This is one of the two arms that carry the tilting head of a stage light. It stands on the yoke's frame and also carries the driver electronics. Measure from the tilt axis, x sideways and z up, on the arm's inner face.

The frame's upstand lies against that face. It has M3 threads at x ±12, z -92.5 and -102.5, and 2 mm pin holes at x ±21, z -97.5. Its bend begins at z -110. A bearing housing sits on the same face, with M3 threads at x ±16.5 and pins on a 16.5 mm radius at 150° and 330°, from x towards z. The bearing is 26 mm outside, its turning inner ring 19.9 mm, and the arm must keep it in. The 17 mm pivot arrives from above.

Outside, a 62 x 80 mm board with M3 holes on 44 x 67 mm is centred at z -51.5. A 6.5 mm wire bundle is held at x -22.5, z 0. Covers leave an arch of 35 mm radius about z -5.5. Load: 50 N along the tilt axis. Yearly need: 3,000.

Everything mounts on two parallel faces, so the arm can stay a flat plate: 3 mm S235, laser cut and zinc plated, 54 mm wide and 132 mm tall. It ends at z -110, just clear of the frame's bend.

With 50 N on this arm alone, the section through the upper row of screws carries 50 x 92.5 = 4,625 N mm on 47.2 mm of width. That is 65 N/mm², well below the yield of 235.

A 23 mm hole at the axis covers the edge of the 26 mm bearing and clears its 19.9 mm inner ring. An 18 mm slot leads up from it, so the pivot can be lowered in. The housing's screws are countersunk from outside. The frame's screws have 3.4 mm clearance holes, and 2 mm pin holes do the locating, so screw play doesn't tilt the bearing. Four holes take clinched standoffs for the board, and two more a cable tie.

The part in FreeCAD (millimetres):

```python
"""Board arm. The tilt axis lies at z 202.5, and the arm's inner face at y 72."""

import math
import FreeCAD as App
import Part
from FreeCAD import Vector

PLATE = 3
M3_FREE, M4_FREE, M3_SUNK, M3_CONE = 3.4, 4.5, 4, 6.72  # screw holes; the countersink suits ISO 10642
CLINCH = {3: (4.2, 6.3, 1.5), 4: (5.4, 7.9, 2), 6: (8.7, 11, 4)}  # self-clinching nuts: shank, body, height
M3_CLINCH = CLINCH[3][0]  # standoffs have the same shank
TIE_PITCH = 10
ARM_TIE = (22.5, 0)
DRIVER_PITCH = (44, 67)
DRIVER_Z = 151
SHAFT_D = 17
LIP_D = 23
HOUSING_R = 16.5
TILT_Z = 202.5
FRAME_Z = 86.5
FRAME_X = 27
ARM_Y = 72
ARM_TOP, ARM_R, ARM_SCREWS = TILT_Z + 22, 16, [(x, z) for z in (100, 110) for x in (-12, 12)]
PIN_D = 2
ARM_PINS = [(-21, 105), (21, 105)]


def polar(radius, degrees):
    return radius * math.cos(math.radians(degrees)), radius * math.sin(math.radians(degrees))


def drill(x, z, diameter):
    return Part.makeCylinder(diameter / 2, PLATE, Vector(x, ARM_Y, z), Vector(0, 1, 0))


TILT_HOUSING_HOLES = [(-HOUSING_R, 0), (HOUSING_R, 0)]
HOUSING_PINS = [polar(HOUSING_R, a) for a in (30, 210)]
TIE_HOLES = [(-ARM_TIE[0], TILT_Z + ARM_TIE[1] + dz) for dz in (-TIE_PITCH / 2, TIE_PITCH / 2)]
DRIVER_HOLES = [
    (x, DRIVER_Z + dz)
    for x in (-DRIVER_PITCH[0] / 2, DRIVER_PITCH[0] / 2)
    for dz in (-DRIVER_PITCH[1] / 2, DRIVER_PITCH[1] / 2)
]

# the outer face of the arm, centred on the pivot
housing = Vector(0, ARM_Y + PLATE, TILT_Z)

# the slot that a pivot drops into
slot = drill(0, TILT_Z, LIP_D).fuse(
    Part.makeBox(SHAFT_D + 1, PLATE, 30, Vector(-(SHAFT_D + 1) / 2, ARM_Y, TILT_Z))
)

bottom = FRAME_Z + 2 * PLATE
arm = Part.makeBox(2 * FRAME_X, PLATE, ARM_TOP - bottom, Vector(-FRAME_X, ARM_Y, bottom))
corners = [
    e for e in arm.Edges
    if e.CenterOfMass.z > ARM_TOP - 0.01 and abs(e.CenterOfMass.x) > FRAME_X - 0.01
]
arm = arm.makeFillet(ARM_R, corners)

cuts = [slot]
cuts += [drill(x, z, M3_FREE) for x, z in ARM_SCREWS]
cuts += [drill(x, z, PIN_D) for x, z in ARM_PINS]
cuts += [drill(x, z, M4_FREE) for x, z in TIE_HOLES]
cuts += [drill(x, z, M3_CLINCH) for x, z in DRIVER_HOLES]

# the holes for the housing's screws and pins
for x, z in TILT_HOUSING_HOLES:
    cuts.append(drill(x, TILT_Z + z, M3_SUNK))
    cuts.append(
        Part.makeCone(
            M3_CONE / 2, M3_SUNK / 2, (M3_CONE - M3_SUNK) / 2, housing + Vector(x, 0, z), Vector(0, -1, 0)
        )
    )
cuts += [drill(-x, TILT_Z + z, PIN_D) for x, z in HOUSING_PINS]

result = arm.cut(cuts).removeSplitter()
Part.show(result)
```
